Twelve slots in each motor's stator need lining so that enamelled wire at 600 V never touches the steel, which comes to 144,000 liners a year. Each slot runs straight through a 90 mm stack; seen from the motor's axis it lies between two teeth 6 mm wide and 30 degrees apart, from 25.9 to 39 mm out along each tooth, with 0.75 mm corner radii and a 2.6 mm mouth toward the bore. A 3 mm insulator with the same slot shape lies on each end of the stack, a 2 mm needle lays the wire through the mouth, a wedge later closes the slot from inside, and the winding may reach 155 °C.

Wire space is what a liner costs, so the wall is only 0.5 mm. The slot is straight, so one extruded profile cut to length does the job. PPSU stays stiff well above 155 °C.

The profile follows the slot's flanks and floor. At the mouth it turns inward with two 2.7 mm lips, which cover the backs of the tooth tips where the needle would drag wire over a steel edge. The lips reach 0.1 mm past the steel on each side and leave 2.4 mm open, enough for the 2 mm needle. Afterwards they give the wedge something to bear on.

Cut to 95 mm, the liner stands 2.5 mm out of the stack at each end. It ends inside the 3 mm insulators, 0.5 mm below their faces, so the joint between the two is lapped and the liner doesn't stand in the way of the coil head.

The part in build123d (millimetres):

```python
"""Slot liner."""

import math
from build123d import *

SHEET = 0.5
SHEETS = 180
STACK_L = SHEET * SHEETS
TEETH = 12
TOOTH_W = 6
SLOT_IN = 25.9
SLOT_OUT = 39
SLOT_R = 0.75
TOOTH_PITCH = 360 / TEETH
LINER_T, LINER_PAST, LINER_LIP = 0.5, 2.5, 2.7  # the lips cover the tooth tips, and the winding needle passes between them


def polar(radius, angle):
    return radius * math.cos(math.radians(angle)), radius * math.sin(math.radians(angle))


def turned(x, y, angle):
    c, s = polar(1, angle)
    return x * c - y * s, x * s + y * c


def outline(corners, plane=Plane.XY):
    """A face through corners (x, y) or (x, y, radius)."""
    with BuildSketch(plane) as face:
        with BuildLine():
            Polyline(*[corner[:2] for corner in corners], close=True)
        make_face()
        for x, y, *radius in corners:
            if radius:
                fillet(face.vertices().sort_by_distance((x, y, 0))[0], radius[0])
    return face.sketch


HALF_PITCH = TOOTH_PITCH / 2


def slot_side(inset=0):
    """From the slot's apex along its floor and one tooth's flank; the slot lies on +x."""
    flank = -TOOTH_W / 2 - inset
    return [((SLOT_OUT - inset) / polar(1, HALF_PITCH)[0], 0, SLOT_R - inset), (*turned(SLOT_OUT - inset, flank, HALF_PITCH), SLOT_R - inset),
            (*turned(SLOT_IN + inset, flank, HALF_PITCH), SLOT_R - inset)]


def both_sides(side):
    return [(x, -y, *radius) for x, y, *radius in side[:0:-1]] + side


def liner_side(inset):
    return [*slot_side(inset), turned(SLOT_IN + inset, -TOOTH_W / 2 - LINER_LIP, HALF_PITCH)]


with BuildPart() as liner:
    extrude(outline(both_sides(liner_side(0)) + both_sides(liner_side(LINER_T))[::-1]), amount=STACK_L + 2 * LINER_PAST, dir=(0, 0, 1))

result = liner.part
```
